A slide switch lies on a flat plastic roof inside a model tank and has to be held down there. Datum: the switch's middle, on the roof; x along its travel, z up. The roof ends at x 2.8, so one end of the switch overhangs it.
- Switch body 19 x 9 x 8.5. The slider is 4 x 4, moves 2 mm either way along x, and its top is at z 12.4. A finger must reach it.
- Solder tags at x -3 and 3 stick out to y -8 at z 2.1, with leads leaving that way.
- Two posts at x -10.5 and 10.5, y -13.5, tops at z 5.5, with pilots for 2.9 x 9.5 tapping screws driven from above. Heads 5.5 across. Posts and holes may each be 0.1 out.
- Sliding force about 3 N, either way.
- Room: 36 long, y -20 to 9, and low enough to leave the slider proud.
- 20,000 a year.

The bracket is a small ABS cap that drops over the switch and traps it against the roof. Its pocket has 0.2 of play a side. The top is 1.6 thick, with a slot 9.2 x 5 for the slider, which still stands 2.3 mm proud.

Both posts are on the same side, so two ears reach out to them. They are 2.5 thick and 7.4 wide, and rest on the post tops at z 5.5. Their 3.4 holes leave 0.5 of play round the screws for errors in spacing, and 2.0 mm of wall beside each hole. With every post and hole 0.1 out, the two spacings can differ by 0.4; 3.2 holes would take up only 0.3. A 0.3 chamfer leads the screw in.

An arch 12 wide and 4.5 high lets the tags and leads out between the ears. Pockets at both ends keep the walls thin. The wall below the ears leans the other way from the rest, so the mould can reach the ears' undersides and open straight, without a slide.

CAD program (OpenSCAD, mm):

```openscad
// Switch bracket.

$fn = 96;

DRAFT = 0.6;  // on moulded walls
CLEAR = 3.4;  // for 2.9 screws, whose posts and holes may each be 0.1 out
SWITCH = [19, 9, 8.5];
SWITCH_THROW = 4;
BRACKET_EARS = [-10.5, 10.5];
BRACKET_EAR_Y = -13.5;
BRACKET_EAR_Z = 5.5;
BRACKET_EAR_T = 2.5;
BRACKET_LEAD_IN = 0.3;  // at the mouth of each ear's hole, under the screw's head

length = SWITCH[0];
width = SWITCH[1];
high = SWITCH[2];

body_high = high + 1.6;
body_draft = 2;
body_radius = 1.5;
body_chamfer = 0.6;  // measured along the top and along the drafted wall

eps = 0.01;

// A pocket up from z = 0 that narrows with the draft, open below
module pocket(x0, x1, y0, y1, h) {
    w = abs(x1 - x0);
    d = abs(y1 - y0);
    grow = 2 * eps * tan(DRAFT);
    shrink = 2 * h * tan(DRAFT);
    translate([(x0 + x1) / 2, (y0 + y1) / 2, -eps])
        linear_extrude(h + eps, scale = [(w - shrink) / (w + grow), (d - shrink) / (d + grow)])
            square([w + grow, d + grow], center = true);
}

module body() {
    wall_high = body_high - body_chamfer * cos(body_draft);
    wall_radius = body_radius - wall_high * tan(body_draft);
    top_radius = body_radius - body_high * tan(body_draft) - body_chamfer;
    hull()
        for (x = [-1, 1], y = [-1, 1])
            translate([x * (15 - body_radius), y * (6.6 - body_radius), 0]) {
                cylinder(h = wall_high, r1 = body_radius, r2 = wall_radius);
                translate([0, 0, wall_high])
                    cylinder(h = body_high - wall_high, r1 = wall_radius, r2 = top_radius);
            }
}

module ear() {
    difference() {
        linear_extrude(BRACKET_EAR_T)
            hull() {
                circle(d = 7.4);
                translate([0, 8]) circle(d = 7.4);
            }
        translate([0, 0, -eps])
            cylinder(h = BRACKET_EAR_T + 2 * eps, d = CLEAR);
        translate([0, 0, BRACKET_EAR_T - BRACKET_LEAD_IN])
            cylinder(h = BRACKET_LEAD_IN + eps, r1 = CLEAR / 2, r2 = CLEAR / 2 + BRACKET_LEAD_IN + eps);
    }
}

difference() {
    union() {
        difference() {
            body();
            // drafted the other way under the ears
            rotate([90, 0, 90])
                linear_extrude(30 + 2 * eps, center = true)
                    polygon([[-8, -eps], [-6.2, -eps], [-6.2, 0], [-6.3, BRACKET_EAR_Z], [-8, BRACKET_EAR_Z]]);
        }
        for (dx = BRACKET_EARS)
            translate([dx, BRACKET_EAR_Y, BRACKET_EAR_Z]) ear();
    }

    // the switch's body
    pocket(-length / 2 - 0.2, length / 2 + 0.2, -width / 2 - 0.2, width / 2 + 0.2, high);

    // hollows at both ends
    for (way = [-1, 1])
        pocket(way * (length / 2 + 1.4), way * 13.3, -4.7, 4.7, high);

    // opening in the front wall
    pocket(-6, 6, -8, 0, 4.5);

    // slot for the switch's lever
    translate([-2.6 - SWITCH_THROW / 2, -2.5, high - eps])
        cube([5.2 + SWITCH_THROW, 5, 2 + eps]);
}
```
